Eight of these plain bearings go into every quadcopter, two to a rotor, so we need 800,000 a year. One design must serve both ends of the rotor's nylon support.

Take z = 0 at the support's end face. The seat is a 4 mm bore, 2.7 mm deep, in a round wall 0.8 to 1 mm thick. A slot at one side, 1.1 mm wide and 1.1 mm deep from the end face, goes right through the wall. The ground steel shaft is 2 mm across and turns at up to 6,700 rpm. At the lower end a greased steel washer, 5 mm outside and 2.2 mm inside, turns against the bearing and presses on it with 0.55 N. At the upper end a propeller hub turns above it, and parts standing up to 0.9 mm out of the support stay clear. The gear adds about 0.7 N sideways.

It is pushed in by hand press, with no glue and no sizing afterwards.

Acetal runs well on ground steel with a little grease, and moulding suits 800,000 pieces. The load is light: 0.55 N over the washer's 15.8 mm² is 0.035 MPa.

The body is 2.5 mm long, so it stops short of the seat's bottom and the flange always lands first. A full round press fit would squeeze the bore by an uncertain amount. Instead eight narrow ribs stand 0.05 mm proud of the 4 mm seat on each side, and crush as the bush goes in. A taper at the end starts it straight.

The bore is moulded small and reamed to 2.08 mm before fitting, which leaves 0.08 mm on the shaft until the bush is pressed in. Even if the ribs did not crush at all, the support's thin wall would stretch by about two thirds of the 0.1 mm press. The bore then closes by up to about 0.035 mm, which leaves at least 0.045 mm, and the shaft still runs free.

The flange is 5.2 mm across and 0.8 mm thick. It covers the whole washer at the lower end, and stays under the 0.9 mm limit at the upper. A 0.9 mm lug sits in the slot and stops the bush turning with the shaft.

The model, in build123d:

```python
"""Bush. The flange's inner face, which lands on the support's end face, lies on z = 0. Eight crush ribs centre it, a lug keeps it from turning, and the bore is reamed."""

import math
from build123d import *

DRAFT = 0.75
BUSH_D, BUSH_L, BUSH_BORE, BUSH_FLANGE, BUSH_LUG = 4, 2.5, 2.08, (5.2, 0.8), 0.9
CRUSH = 0.1


def tan(degrees):
    return math.tan(math.radians(degrees))


class Boss(BasePartObject):
    """A drafted round from its root to its tip, d across at the tip; subtracted, a cored hole."""

    def __init__(self, d, root, tip, draft=DRAFT, mode=Mode.ADD):
        at, high = Plane((0, 0, root), x_dir=(1, 0, 0), z_dir=(0, 0, tip - root)), abs(tip - root)
        solid = Solid.make_cone(d / 2 + high * tan(draft), d / 2, high, at) if draft else Solid.make_cylinder(d / 2, high, at)
        super().__init__(solid, mode=mode)


def rounded_rectangle(length, width, r, z):
    face = Face.make_rect(length, width, Plane((0, 0, z)))
    return (face.fillet_2d(r, face.vertices()) if r else face).outer_wire()


class Rib(BasePartObject):
    """A drafted block from its root to its tip, with the given sizes at the tip; subtracted, a window or pocket."""

    def __init__(self, length, width, root, tip, r=0, draft=DRAFT, mode=Mode.ADD):
        grow = abs(tip - root) * tan(draft)
        ends = [rounded_rectangle(length + 2 * grow, width + 2 * grow, r and r + grow, root), rounded_rectangle(length, width, r, tip)]
        super().__init__(Solid.make_loft(ends, ruled=True), mode=mode)


with BuildPart() as bush:
    with BuildSketch():
        Circle((BUSH_D + CRUSH) / 2)
        with PolarLocations(BUSH_D / 2 + 0.85, 8, 22.5):
            Circle(1, mode=Mode.SUBTRACT)
    extrude(amount=-BUSH_L)
    with BuildSketch(Plane.XZ):  # lead-in
        Polygon((BUSH_D / 2 - 0.3, -BUSH_L), (BUSH_D / 2 + 0.3, -BUSH_L), (BUSH_D / 2 + 0.3, 0.6 - BUSH_L), align=None)
    revolve(axis=Axis.Z, mode=Mode.SUBTRACT)
    with Locations((BUSH_D / 2, 0)):
        Rib(1, BUSH_LUG, 0, -BUSH_LUG, draft=0)
    Boss(BUSH_FLANGE[0], 0, BUSH_FLANGE[1], draft=0)
    Boss(BUSH_BORE, -BUSH_L, BUSH_FLANGE[1], draft=0, mode=Mode.SUBTRACT)

result = bush.part
```
